Cartons on a roller conveyor run along an upright side guide. Two of these parts hold the guide off the conveyor's frame, 800 apart. Datum: the frame's outer side face and the top of its lip.

- Lip: 3 thick, reaching 45 out, with a 6.6 hole 30 out for an M6 bolt and nut.
- Guide: its back lies in the plane of the datum face. A spacer 55 long with an M6 stud stands between it and this part, 85 above the lip.
- Load: a 100 kg carton pressed sideways, up to 300 N at the spacer's height, in the worst case all on one of the two.
- Carton dust, wiped down often; rubbed paint would mark the cartons.
- 300 a year.

One leg on the lip and one behind the spacer make an angle, which a single fold gives.

300 N at 85 mm is 25.5 Nm. A strip 40 wide and 6 thick sees 25,500 / 240 = 106 MPa, and at most 127 across the bolt hole, against about 205 for 304 stainless. That steel also needs no paint.

The blank is laser-cut and bent on a 12 mm inside radius, twice the thickness. The foot is 45 long. Its 6.6 hole lies 31 from the upright's outer face, so the bolt's head clears the bend by nearly 8. The upright then stands 10 outside the lip, with its inner face where the 55 spacer ends.

The upright is 175 high and tapped M6 at 85. Hole and thread are made after folding, so the bend's spread doesn't shift them.

CAD program (OpenSCAD, mm):

```openscad
// Guide bracket. x = 0 is the upright's outer face, 61 outside the frame's side face, and x runs in toward the frame; z = 0 is the top of the lip.

$fn = 96;
eps = 0.01;

clear_6 = 6.6;
tap_6 = 6;

conveyor_w = 876;

channel_z = 615;
channel_h = 90;
channel_lip_x = 468;

guide_screw_z = 790;
guide_spacer = 55;

bracket_t = 6;
bracket_r = 12;
bracket_w = 40;
bracket_h = 175;
bracket_foot = 45;

bracket_x = conveyor_w / 2 + guide_spacer + bracket_t;
bracket_hole_x = bracket_x - channel_lip_x;
bracket_tap_z = guide_screw_z - channel_z - channel_h;

// The section of a folded sheet, with inner bend radius r.
module folded(foot, h, t, r) {
    c = [r + t, r + t];
    step = 360 / $fn;
    polygon(concat(
        [[foot, t], [foot, 0]],
        [for (a = [270 : -step : 180]) c + (r + t) * [cos(a), sin(a)]],
        [[0, h], [t, h]],
        [for (a = [180 : step : 270]) c + r * [cos(a), sin(a)]]
    ));
}

module drill(d, depth) {
    translate([0, 0, -eps])
        cylinder(d = d, h = depth + 2 * eps);
}

module bracket() {
    difference() {
        rotate([90, 0, 0])
            linear_extrude(height = bracket_w, center = true)
                folded(bracket_foot, bracket_h, bracket_t, bracket_r);

        translate([bracket_hole_x, 0, 0])
            drill(clear_6, bracket_t);

        translate([0, 0, bracket_tap_z])
            rotate([0, 90, 0])
                drill(tap_6, bracket_t);
    }
}

bracket();
```
